Under each vacuum interrupter, current passes from a flexible link to the block that holds the lower contact arm. Design the plate between them: 1,250 A continuously, 31.5 kA for 4 s, 900 a year.

Use the pole's axis and the plate's underside as datums. The block lies under the rear end. It is 60 mm wide, from 78 to 103 mm behind the axis, with M8 threads 18 mm either side of centre, 90.5 mm back. The link, 60 mm wide and 10 mm thick, lies against the underside in front, with 9 mm holes 16 mm either side of centre, 35 mm forward.

A plastic guide for the moving stem sits in the plate: a spigot of 43.9 mm on the axis, with a 70 mm flange on top. The interrupter begins 27 mm up.

The housing's walls are at least 63 mm either side of centre, closing in from 46 mm back to 34 mm at the rear wall, 103 mm back. Cooling air must pass. Live at 40.5 kV.

Current arrives in front of the stem and leaves behind it, so it must go round the guide's 44 mm bore. That is the narrow place. At 100 mm width and 15 mm thickness, (100 - 44) × 15 = 840 mm² remain, or 1.5 A/mm² at 1,250 A. In 4 s at 31.5 kA, 37.5² × 4 × 0.0175 / 3.45 gives a rise of about 29 K.

Copper keeps the loss low in this confined space, and silvering keeps the joints good. The plate is milled in two set-ups.

Toward the rear it tapers to the block's 60 mm, which keeps 4 mm to the housing's closing walls. Elsewhere the gaps beside it are wider and let the air rise.

The link's two holes are tapped M8 right through, because the guide's flange leaves no room for nuts above. The block's two are 9 mm clearance holes for screws from the top. All outer rims are rounded to 3 mm to ease the electric field.

The model, in CadQuery:

```python
"""Terminal plate."""

import cadquery as cq

SIDES = (-1, 1)  # left, right
CLEAR = {3: 3.4, 4: 4.5, 5: 5.5, 6: 6.6, 8: 9, 10: 11, 12: 13.5, 14: 16, 16: 17.5}
POLE_Y = 370
POLE_BODY = (150, 230, 25)
POLE_WALL = 12
ARM_ROOT = POLE_Y + POLE_BODY[1] / 2 - POLE_WALL
EDGE_R = 3
TERMINAL_T = 15
TERMINAL_BLOCK = (60, 25, 90)
GUIDE_D = 44
BRAID_BOLTS = [(s * 16, -35) for s in SIDES]
TERMINAL_BOLTS = [(s * 18, ARM_ROOT - POLE_Y - TERMINAL_BLOCK[1] / 2) for s in SIDES]

face = ARM_ROOT - POLE_Y
result = (
    cq.Workplane("XY")
    .polyline([(-50, -50), (50, -50), (50, 40), (30, face), (-30, face), (-50, 40)])
    .close()
    .extrude(TERMINAL_T)
    .edges("|Z and (not >Y)")
    .fillet(12)
    .edges("|Z and >Y")
    .fillet(5)
    .faces("|Z")
    .edges()
    .fillet(EDGE_R)
    .faces(">Z")
    .workplane(origin=(0, 0, 0))
    .hole(GUIDE_D)
    .pushPoints(BRAID_BOLTS)
    .hole(8)
    .pushPoints(TERMINAL_BOLTS)
    .hole(CLEAR[8])
)
```
